In a litter box the comb's two arms slide into hubs on its axis, and at each hub something must lock the arm by itself and let go when a fingertip pushes it outward through the arm; that makes 60,000 a year, in reach of urine and litter dust. Distances along the axis from the box's middle: the arm lies from 208.4 to 212.7 with a 15.6 mm hole, and its leading end is ramped down to 209.9; the hub has a 15.3 mm hole from 213 to 216, then a 22.6 mm bore with two screw bosses whose faces stand 8 mm either side of the axis. A spring of 9 mm outside diameter pushes inward with 3 to 5 N from a seat at 238, a 3.8 mm pin inside it ends at 215.5 and limits the travel, and a cat leaning on the comb can pull the arm across the lock with 45 N.

The lock has to slide in a plastic hub without grease and survive washing, so it is acetal, moulded in one straight draw.

The body is about 15 mm across and reaches 208.7, so it fills nearly the whole arm but stays 0.3 mm below its inner face. Over roughly 15 x 2.5 mm of full contact, 45 N is only 1.2 MPa.

A 1.5 mm chamfer at the tip begins at 210.2, just beyond the arm's ramped edge at 209.9. The arm therefore pushes the button aside as it slides in.

A flange 1.8 thick behind the hub's floor keeps the button from falling through. It is 19 long but only 15.1 wide, so that it passes between the screw bosses with 0.5 mm a side.

The spring's pocket leaves a 2 mm floor at 210.7. The pin meets that floor after 4.8 mm, when the tip stands at 213.5, clear of the arm by 0.8.

The model, in build123d:

```python
"""Scoop button."""

import math
from build123d import *

CUT = Mode.SUBTRACT
DRAFT = 0.6
HUB_BACK = 216
HUB_END = 238
BUTTON_D = 15
BUTTON_TIP = 208.7
BUTTON_CHAMFER = 1.5
BUTTON_SPRING = (0.7, 9, 10, 36, HUB_END - BUTTON_TIP - 2)


def tan(a):
    return math.tan(math.radians(a))


def cone(place, root, tip, d, draft=DRAFT):
    """A round post, d across at its tip."""
    plane = Plane((*place, root), x_dir=(1, 0, 0), z_dir=(0, 0, tip - root))
    high = abs(tip - root)
    return Solid.make_cone(d / 2 + high * tan(draft), d / 2, high, plane) if draft else Solid.make_cylinder(d / 2, high, plane)


def bosses(places, root, tip, d, draft=DRAFT):
    add([cone(p, root, tip, d, draft) for p in places])


def holes(places, mouth, floor, d, draft=0):
    add([cone(p, mouth, floor, d, draft) for p in places], mode=CUT)


with BuildPart() as button:
    bosses([(0, 0)], HUB_BACK, BUTTON_TIP, BUTTON_D - 0.14)
    chamfer(button.edges().group_by(Axis.Z)[0], BUTTON_CHAMFER)
    with BuildSketch(Plane.XY.offset(HUB_BACK)):
        SlotOverall(BUTTON_D + 4, BUTTON_D + 0.1, rotation=90)  # a flange that passes between the hub's bosses
    extrude(amount=1.8)
    holes([(0, 0)], HUB_BACK + 2, BUTTON_TIP + 2, BUTTON_SPRING[1] + 0.6, DRAFT)

result = button.part
```
